This is the rear wall of a robot's connector box. Every outside connection passes through it, and the battery is reached through it.

Positions are from the plate's centre, X across and Y up, in mm:
- Box rim: 256 x 160, corner radius 7, M4 threads at (±119, ±71) and (0, ±71). A foam gasket seals outside a 222 x 126 window.
- Two connector housings at (0, ±32): each needs an 86 x 35 opening and four M4 screws on 103 x 32.
- Air union M14 at (76, −27); M6 earth stud at (100, −44).
- Circuit board inside, centred on (88, 22), with M3 screws on 35 x 61.
- Battery holder, 34 x 58, passes out at (−89, 0); its cover has M4 screws at (−89, ±44).

Dust and splashes must stay out, and the plate must conduct to earth. Quantity: 400 a year.

With this many openings in one flat wall, laser cutting does all the profiles without a tool. I choose 2 mm DC01 steel: it conducts, and it takes pressed-in nuts and standoffs.

The sheet follows the box rim, 256 x 160 mm, with six 4.5 mm screw holes. The battery window is 42 x 70 mm, which leaves 4 mm beside the holder and 6 mm at its ends.

The connector and cover screws need threads, but 2 mm of steel holds less than three turns of M4. Ten 5.4 mm holes therefore take clinch nuts, and four 4.2 mm holes take standoffs for the board. Both kinds are blind, so no screw hole leads past a gasket. The union and the earth stud get plain holes of 14.3 and 6.6 mm.

CAD program (CadQuery, mm):

```python
"""Connector plate."""

import cadquery as cq

CLEAR = {3: 3.4, 4: 4.5, 5: 5.5, 6: 6.6, 8: 9, 10: 11}
BOX_W = 256
BOX_H = 160
BOX_R = 7
SHEET = 2
AIR_THREAD = 14
SOCKET_CUT = (86, 35)
SOCKET_SCREWS = (103, 32)
SOCKETS_AT = (32, -32)
BOARD_AT = (88, 22)
BOARD_SCREWS = (35, 61)
STANDOFF_D = 4.2
NUT_SHANK = 5.4
HATCH_WINDOW = (42, 70)
HATCH_AT = (-89, 0)
EARTH_AT = (100, -44)
AIR_INLET = (76, -27)


def corners(w, h, centre=(0, 0)):
    return [(centre[0] + i * w / 2, centre[1] + j * h / 2) for i, j in ((1, 1), (-1, 1), (-1, -1), (1, -1))]


PLATE_SCREWS = [(x * (BOX_W / 2 - 9), y * (BOX_H / 2 - 9)) for x in (-1, 0, 1) for y in (-1, 1)]
SOCKET_NUTS = [p for y in SOCKETS_AT for p in corners(*SOCKET_SCREWS, (0, y))]
HATCH_SCREWS = [(0, -44), (0, 44)]
HATCH_NUTS = [(HATCH_AT[0] + x, HATCH_AT[1] + y) for x, y in HATCH_SCREWS]
BOARD_POSTS = corners(*BOARD_SCREWS, BOARD_AT)


def panel(w, h, r, centres=((0, 0),)):
    return cq.Workplane("XY").pushPoints(centres).rect(w, h).extrude(SHEET).edges("|Z").fillet(r)


plate = (
    panel(BOX_W, BOX_H, BOX_R)
    .cut(panel(*SOCKET_CUT, 2, [(0, y) for y in SOCKETS_AT]))
    .cut(panel(*HATCH_WINDOW, BOX_R, [HATCH_AT]))
)

for d, centres in [
    (CLEAR[4], PLATE_SCREWS),
    (NUT_SHANK, SOCKET_NUTS + HATCH_NUTS),
    (STANDOFF_D, BOARD_POSTS),
    (CLEAR[6], [EARTH_AT]),
    (AIR_THREAD + 0.3, [AIR_INLET]),
]:
    plate = plate.faces(">Z").workplane(origin=(0, 0, 0)).pushPoints(centres).hole(d)

result = plate
```
